- Encloses the motor of a robot's shoulder drive and closes it against the reducer. The link is screwed to the reducer's side, so arm loads don't pass here.
- Datum: the joint face to the reducer. Distances run backward, angles about the axis.
- Reducer: 78 mm flange, a 63 mm spigot 1.5 mm long, six M3 screws on 71 mm from 0°, and two 3 mm dowels on 71 mm at ±105°.
- Grease wall: 66 mm disc, 1 mm thick, front at 2 mm.
- Stator: 66 mm outside, from 3 to 14 mm; its end turns, 62 mm across, reach 15.5 mm.
- End shield at 16 mm: 66 mm spigot 1.5 mm long, 78 mm rim, four M3 screws on 72 mm from 45°, a 2.5 mm pin at 180°.
- Motor torque 1.8 N m at peak; the motor's heat must get out.
- The six front screws come through the housing ahead and enter 5.5 mm here. They also clamp the reducer's fixed ring between the two housings, against 57 N m at peak.
- Needed: 400 a year.

The ring's body has only 1.8 N m to hold, so true running and heat decide it. It is turned from 7075-T6, which conducts well and takes small threads. Both bores are cut in one chucking, so the stator sits true to the reducer; the holes in each end follow.

The main bore is 66 mm and takes the grease wall, the stator and the end shield's spigot. At the front a lip with a 63 mm bore does two jobs: it centres the reducer, and its back is the ledge on which the grease wall is bonded. The lip is 2 mm long, so the 1.5 mm spigot doesn't touch the wall.

The outside follows the neighbours' 78 mm, which gives a 6 mm wall. Front threads are 8 mm deep and rear ones 9. They stand at different angles and don't meet. The front ones also carry the clamp on the reducer: at a friction of 0.15, 57 N m on a radius of 35.5 mm asks 1.8 kN of each screw. Over 5.5 mm of thread that is about 70 MPa in shear, and 7075-T6 stands some 330. The thinnest metal is 1 mm, between the front threads and the stator's bore.

The model, in CadQuery:

```python
"""Shoulder motor housing. The drive's output face is z = 0; the joint face to the reducer is at z = -27, and backward is -Z."""

import cadquery as cq

PRESS = 0.02
SNUG = 0.02
LEAD_IN = 0.4
SPIGOT = 1.5
BAFFLE_GAP = 0.5
CLOCK_PIN = 2.5

motor, shield = 28.5, 41.5
dowel = 3
d, stator = 78, 66
bolts = 71

front = SPIGOT - motor
baffle_face = -motor - BAFFLE_GAP
end = -shield - SPIGOT
spline_spigot = stator - 3
cap_circle = (d + stator) / 2

# Half section as (radius, z), with the chamfers drawn in
profile = [
    (spline_spigot / 2, front - 0.3),
    (spline_spigot / 2 + 0.3, front),
    (d / 2 - 0.2, front),
    (d / 2, front - 0.2),
    (d / 2, end + LEAD_IN),
    (d / 2 - LEAD_IN, end),
    (stator / 2 + 0.3, end),
    (stator / 2, end + 0.3),
    (stator / 2, baffle_face),
    (spline_spigot / 2, baffle_face),
]
piece = cq.Workplane("XZ").polyline(profile).close().revolve(360, (0, 0), (0, 1))

# Joint face: six screws and two dowels for the circular spline's flange
joint = cq.Workplane("XY", origin=(0, 0, front))
spline_screws = joint.polarArray(bolts / 2, 0, 360, 6).circle(3 / 2).extrude(-8)
spline_dowels = joint.polarArray(bolts / 2, -105, 210, 2).circle((dowel + SNUG) / 2).extrude(-5)

# Tail face: the cap's screws, and the pin that clocks the end shield,
# with the encoders' board, and the cap
tail = cq.Workplane("XY", origin=(0, 0, end))
cap_screws = tail.polarArray(cap_circle / 2, 45, 360, 4).circle(3 / 2).extrude(9)
clock_pin = tail.center(-cap_circle / 2, 0).circle((CLOCK_PIN - PRESS / 2) / 2).extrude(6)

result = piece.cut(spline_screws).cut(spline_dowels).cut(cap_screws).cut(clock_pin)
```
